The open side of a robot's cast upper arm needs a cover. Datum: the arm's milled rim, z = 0, with the shoulder axis at x/y 0/0 and the elbow axis at 400/0.

- The rim is 6 mm wide, and 16 mm at the tail. Its outline has a flat tail at x = −124, from y = −78 to 186. From the lower corner a straight edge runs tangent to a 93 mm radius round the elbow. The upper edge passes corners −50/197 and 98/190, both rounded to 200 mm, and then runs tangent to the same radius.
- Five M5 threads: −104/175, −104/−66, 168/155, 168/−73 and 481/0.
- Cables and a clip inside rise up to 10 mm above the rim.
- Two motors are bolted to the tail's face at x = −124, side by side at y = 0 and 130. Their flanges are 116 mm square and rise 4 mm above the rim.

It should continue the arm's painted surface and bear knocks in a workshop. Screw heads must not stand out. It comes off for service. 200 a year.

The cover is a shallow dish about 615 mm long with a curved edge. Drawn sheet or a moulding would need a large tool, which 200 a year can't repay. Sand casting in A356 needs only a pattern and a flat core, and the painted skin matches the arm's.

It is 18 mm high. Its top is 4.5 mm thick, so 13.5 mm stay free inside for the 10 mm of cables and clip. The side wall is 6 mm, and 11 mm at the tail, to stand on the arm's rim. The sides lean in by about 2.2°, which helps the pattern out of the sand, and the upper edge is rounded to 5 mm.

Each screw passes a 20 mm boss that reaches down to the rim, so tightening doesn't bend the top. The seats are sunk 7 mm, which puts an M5 cap head 2 mm below the surface. Only the rim is milled, and the five holes are drilled.

The tail side stands at x = −122, 2 mm clear of the motors' flanges. Flush with the arm's tail at −124 it would have no gap to them, and a raw sand casting can be 1 mm or more out, so the cover could catch on them and not sit down. The five holes are set out from the tail side, so that an error in the casting's length doesn't use up the gap. The tail wall's inside is at −111, which joins it to both bosses. A 6 mm wall would leave sand only 2 mm thick and 13.5 mm deep between them, which would easily break off.

The part in CadQuery (millimetres):

```python
"""Arm cover. The arm's rim is at z = 232 here, and the cover's top at 250; x and y are measured from the shoulder axis."""

import math
import cadquery as cq

UPPER_L = 400
DRAFT = math.tan(math.radians(1.1))
LEAD = 0.5
CLEAR = {3: 3.4, 4: 4.5, 5: 5.5, 6: 6.6, 8: 9, 10: 11, 12: 13.5}
SINK = {3: 6, 4: 8, 5: 10, 6: 11, 8: 15, 12: 22}
ARM_Z1 = 232
COVER_Z = 250
ARM_TAIL = -124
ARM_END_R = 93
ARM_EDGE = 5
ARM_BACK, ARM_FRONT, ARM_BULGE = -78, 186, [(-50, 197, 200), (98, 190, 200)]
ARM_WALL = 6
COVER_WALL = 4.5
COVER_TAIL = -122  # 2 mm clear of the motors' flanges
COVER_TAIL_WALL = 11  # joins the two bosses at the tail, with no thin sand between
COVER_SCREWS = [(-104, 175), (-104, -66), (168, 155), (168, -73), (481, 0)]


def outline(points, z):
    """A wire at height z through rounded corners (x, y, radius)."""
    at, wire = [cq.Vector(*p[:2]) for p in points], cq.Workplane(origin=(0, 0, z))
    last = None
    for k, (_, _, r) in enumerate(points):
        a, b = (at[k - 1] - at[k]).normalized(), (at[(k + 1) % len(at)] - at[k]).normalized()
        half = a.getAngle(b) / 2
        back = r / math.tan(half)
        start, end = at[k] + a * back, at[k] + b * back
        mid = at[k] + (a + b).normalized() * (r / math.sin(half) - r)
        if last is None:
            wire = wire.moveTo(start.x, start.y)
        elif (start - last).Length > 1e-5:
            wire = wire.lineTo(start.x, start.y)
        wire = wire.threePointArc((mid.x, mid.y), (end.x, end.y))
        last = end
    return wire.close().val()


def inset(points, by):
    """A counter-clockwise outline with every side moved in; by is one number, or one for the side after each corner."""
    by, at, out = by if isinstance(by, list) else [by] * len(points), [cq.Vector(*p[:2]) for p in points], []
    for k, p in enumerate(points):
        a, b = (at[k] - at[k - 1]).normalized(), (at[(k + 1) % len(at)] - at[k]).normalized()
        q = at[k] + (b * by[k - 1] - a * by[k]) * (1 / a.cross(b).z)
        out.append((q.x, q.y, max(p[2] - min(by[k - 1], by[k]), 2)))
    return out


def tapered(points, z0, z1, slope=DRAFT):
    """A prism with draft, which is largest at z0."""
    sections = [outline(points, z0), outline(inset(points, abs(z1 - z0) * slope), z1)]
    return cq.Workplane(obj=cq.Solid.makeLoft(sections, True)).clean()


def at_screws(profile):
    """Turns a profile of (r, z) about the axis of each cover screw."""
    turned = cq.Workplane("XZ").polyline(profile).close().revolve(360, (0, 0, 0), (0, 1, 0)).val()
    return cq.Workplane("XY").pushPoints(COVER_SCREWS).eachpoint(lambda loc: turned.moved(loc))


def tangent(point, centre, r, side):
    """The direction, in degrees, of the line from point that touches a circle on its left (1) or right (-1)."""
    dx, dy = centre[0] - point[0], centre[1] - point[1]
    return math.degrees(math.atan2(dy, dx) + side * math.asin(r / math.hypot(dx, dy)))


def arm_outline(tail):
    """Tail, straight back, round elbow end, and the front's bulge over the second motor."""
    tip, back, front = UPPER_L + ARM_END_R, (ARM_TAIL, ARM_BACK), ARM_BULGE[-1]
    reach = lambda p, side: p[1] + (tip - p[0]) * math.tan(math.radians(tangent(p, (UPPER_L, 0), ARM_END_R, side)))
    on = lambda p, q: p[1] + (tail - p[0]) * (q[1] - p[1]) / (q[0] - p[0])
    end = (tip, reach(back, -1), ARM_END_R)
    return [(tail, on(back, end), 8), end, (tip, reach(front, 1), ARM_END_R), *ARM_BULGE[::-1], (tail, on((ARM_TAIL, ARM_FRONT), ARM_BULGE[0]), 8)]


def cover_body():
    body = tapered(arm_outline(COVER_TAIL), ARM_Z1, COVER_Z, slope=2 * DRAFT)
    return body.faces(">Z").edges().fillet(ARM_EDGE)


def cover_room():
    walls = [ARM_WALL] * 5 + [COVER_TAIL_WALL]
    room = tapered(inset(arm_outline(COVER_TAIL), walls), ARM_Z1 - 1, COVER_Z - COVER_WALL, slope=2 * DRAFT)
    room = room.faces(">Z").edges().fillet(1.9)
    # cast bosses with draft, which are largest at the cover's top
    z0, z1 = COVER_Z, ARM_Z1 - 2
    bosses = at_screws([(0, z0), (10, z0), (10 - (z0 - z1) * DRAFT, z1), (0, z1)])
    return room.cut(bosses)


# screw bores, with a lead-in to each seat
seat_r, clear_r, seat_z = SINK[5] / 2, CLEAR[5] / 2, COVER_Z - 7
bores = at_screws([
    (0, COVER_Z),
    (seat_r + LEAD, COVER_Z),
    (seat_r, COVER_Z - LEAD),
    (seat_r, seat_z),
    (clear_r, seat_z),
    (clear_r, ARM_Z1),
    (0, ARM_Z1),
])

result = cover_body().cut(cover_room()).cut(bores)
```
